Design the piece between upper arm and forearm of a toy robot. The forearm bends 80° on it, and a child sets the pose by hand. We need 200,000 a year.

Take the bending axis, at the middle of the arm, as datum.
- The forearm's cheeks stand 13 mm apart. A 5.85 mm journal crosses between them. Its shoulder lies 3 mm to the outer side; a 6 × 2 rubber ring, squeezed to 1.6, presses from 3 mm to the inner side.
- A curved lug on the outer cheek reaches 1.5 mm past the middle. It is 3 thick, lies at 8 mm radius and spans 80°, from straight down towards the back when the arm is straight.
- The upper arm closes from front and back. It has a bulkhead from 16.7 to 18.7 above the axis, with an opening 12.8 wide and 10.2 from front to back. There is free height up to 23, and 28 mm across for the hinge.

The worst load is 20 N at the hand, 99 mm below the axis, against either end of the bend.

The bulkhead closes round the piece, so a grooved stem can hold it without a screw. The stem is 10 mm deep from front to back, with flanges 17 mm deep above and below a 2.4 mm groove.

The hand's 20 N act 117 mm from the bulkhead and make 2.3 N m. That puts 138 N on the flange tips. With 3.5 mm of overhang and a thickness of 2.8 mm, the flanges bend with 30 MPa. ABS yields at about 42.

Below is a barrel, 25 mm across and 12.6 wide, which leaves 0.2 mm at each cheek. It is hollowed from both sides to a 2 mm web, which keeps sections thin and makes room for the lug. A hub 6 mm long with a 6.3 mm bore runs on the journal and takes the ring's pressure.

A curved slot through the web ends the bend. The lug presses on its end with about 250 N, or 41 MPa. That is the weak spot, and it needs a test.

The piece is injection moulded, parted through the web.

CAD program (CadQuery, mm):

```python
"""Elbow. A barrel between the forearm's cheeks, with a flanged stem that the upper arm traps."""

import math
import cadquery as cq

ELBOW_BEND = 80
DRAFT = 0.6
PLAY = 0.15  # a side, at journals
SIDE = "YZ"  # the middle of the web, where the mould parts; levels count along the bending axis
ELBOW_RING = 6
BARREL, BARREL_W, BARREL_HUB = 25, 12.6, 3  # the elbow
ELBOW_STOP = (8, 3, 80)  # radius, thickness and sweep of the stop lug
STEM, STEM_FLANGE, BULKHEAD = 5, 8.5, (16.6, 18.8)  # the elbow's stem in the upper arm
STEM_FLANGE_T = 2.8  # its flanges, above and below the bulkhead


def mirrored(half):
    return half + [(-u, v) for u, v in reversed(half)]


def turned(*steps):
    """A round body about the bending axis: (diameter, level) from one end to the other."""
    profile = [(steps[0][1], 0), *((level, d / 2) for d, level in steps), (steps[-1][1], 0)]
    return cq.Workplane("XY").polyline(profile).close().revolve(360, (0, 0, 0), (1, 0, 0))


def post(d, tip, root, draft=DRAFT):
    """A round post or hole, d across at its tip and wider by its draft toward its root."""
    return turned((d, tip), (d + 2 * abs(root - tip) * math.tan(math.radians(draft)), root))


def eye(d, half):
    """A bore from -half to half, with a lead-in at each end."""
    return turned((d + 0.6, -half), (d, 0.3 - half), (d, half - 0.3), (d + 0.6, half))


def polar(radius, angle, at=(0, 0)):
    return at[0] + radius * math.cos(math.radians(angle)), at[1] + radius * math.sin(math.radians(angle))


def arc_slot(radius, middle, sweep, wide):
    start, end = middle - sweep / 2, middle + sweep / 2
    inner, outer = radius - wide / 2, radius + wide / 2
    return (
        cq.Workplane(SIDE)
        .moveTo(*polar(outer, start))
        .threePointArc(polar(outer, middle), polar(outer, end))
        .threePointArc(polar(wide / 2, end + 90, polar(radius, end)), polar(inner, end))
        .threePointArc(polar(inner, middle), polar(inner, start))
        .threePointArc(polar(wide / 2, start - 90, polar(radius, start)), polar(outer, start))
        .close()
    )


radius, thick, sweep = ELBOW_STOP
low, high = BULKHEAD
top, foot = high + 0.1 + STEM_FLANGE_T, low - 0.1 - STEM_FLANGE_T
outline = mirrored([(STEM, 11), (STEM, foot), (STEM_FLANGE, foot), (STEM_FLANGE, low - 0.1), (STEM, low - 0.1),
                    (STEM, high + 0.1), (STEM_FLANGE, high + 0.1), (STEM_FLANGE, top)])
stem = cq.Workplane(SIDE).polyline(outline).close().extrude(BARREL_W / 2, taper=DRAFT)

# the hollows beside the web, which widen outward
recess = post(BARREL - 3.8, 1, 8)
growth = 7 * math.tan(math.radians(DRAFT))
pocket = (
    cq.Workplane("ZY", origin=(8, 0, 0))
    .center((13 + high) / 2, 0)
    .rect(high - 13 + 2 * growth, 2 * (STEM - 1.8 + growth))
    .extrude(7, taper=DRAFT)
)

elbow = turned((BARREL - 0.2, -BARREL_W / 2), (BARREL, 0), (BARREL - 0.2, BARREL_W / 2))
elbow = elbow.union(stem).union(stem.mirror("YZ"))
for hollow in (recess, pocket):
    elbow = elbow.cut(hollow).cut(hollow.mirror("YZ"))
elbow = elbow.union(turned((ELBOW_RING + 3.6, -BARREL_HUB), (ELBOW_RING + 3.7, 0), (ELBOW_RING + 3.6, BARREL_HUB)))
elbow = elbow.cut(eye(ELBOW_RING + 2 * PLAY, BARREL_HUB))
elbow = elbow.cut(arc_slot(radius, 270, ELBOW_BEND + sweep - 1, thick + 0.3).extrude(2, both=True))

result = elbow
```
